- Clamps a carbon propeller on a drone's motor and spreads the screws' pull over its hub.
- Hub: flat, 38 across and 8 thick, with an 8 mm bore that a boss on the motor fills halfway up.
- Four M3 screws on a 20 circle go through plate and hub into threads 7 deep in the motor.
- Up to 60 N of thrust pulls the propeller upward against the plate; the motor's torque peaks at 2.2 N m.
- Spins at up to 3,300 rpm, so it must run true.
- Crews handle it at each set-up: no sharp edges, nothing standing up.
- Rain and dust. 360 a year.

A round plate runs true by nature, so it is turned from 6061 bar, then drilled and countersunk in a jig, tumbled and anodised.

It is 30 across, which covers the 20 screw circle and stays inside the 38 hub. Some 620 mm² press on the carbon, where bare screw heads would dig in. The torque puts at most 2,200 / 10 / 4 = 55 N sideways on each screw, even without friction.

Three millimetres is enough to sink the heads. An M3 countersink 6.7 across goes 1.7 deep and leaves 1.3 under it, and about 1 remains to the chamfered rim. With 3 of plate and 8 of hub, a 16 mm screw still has 5 of thread in the motor. Heads lie flush and the rim is chamfered 0.6, so nothing catches a hand. There is a 6 mm bore in the middle.

The part in OpenSCAD (millimetres):

```openscad
// Propeller plate.

$fn = 96;

M3_CLEAR = 3.4;
M3_SINK = 6.72;

PROP_HOLES = [for (k = [0:3]) 10 * [cos(45 + 90 * k), sin(45 + 90 * k)]];
PROP_PLATE_OUT = [30, 3, 0.6];  // diameter, height, top chamfer along each face
PROP_PLATE_IN = [6, 3, 0.5];

eps = 0.01;

// The closed half section (radius, z) of a turned piece, with its chamfers.
module chamfered(outside, inside) {
    ro = outside[0] / 2;
    ri = inside[0] / 2;
    polygon([
        [ro, 0],
        [ro, outside[1] - outside[2]],
        [ro - outside[2], outside[1]],
        [ri + inside[2], inside[1]],
        [ri, inside[1] - inside[2]],
        [ri, 0]
    ]);
}

module turned(outside, inside) {
    rotate_extrude() chamfered(outside, inside);
}

// Through hole with a 90 degree countersink, open at z = height.
module countersunk_hole(height) {
    translate([0, 0, -eps])
        cylinder(d = M3_CLEAR, h = height + 2 * eps);
    translate([0, 0, height - M3_SINK / 2])
        cylinder(r1 = 0, r2 = M3_SINK / 2 + eps, h = M3_SINK / 2 + eps);
}

difference() {
    turned(PROP_PLATE_OUT, PROP_PLATE_IN);
    for (p = PROP_HOLES)
        translate(p) countersunk_hole(PROP_PLATE_OUT[1]);
}
```
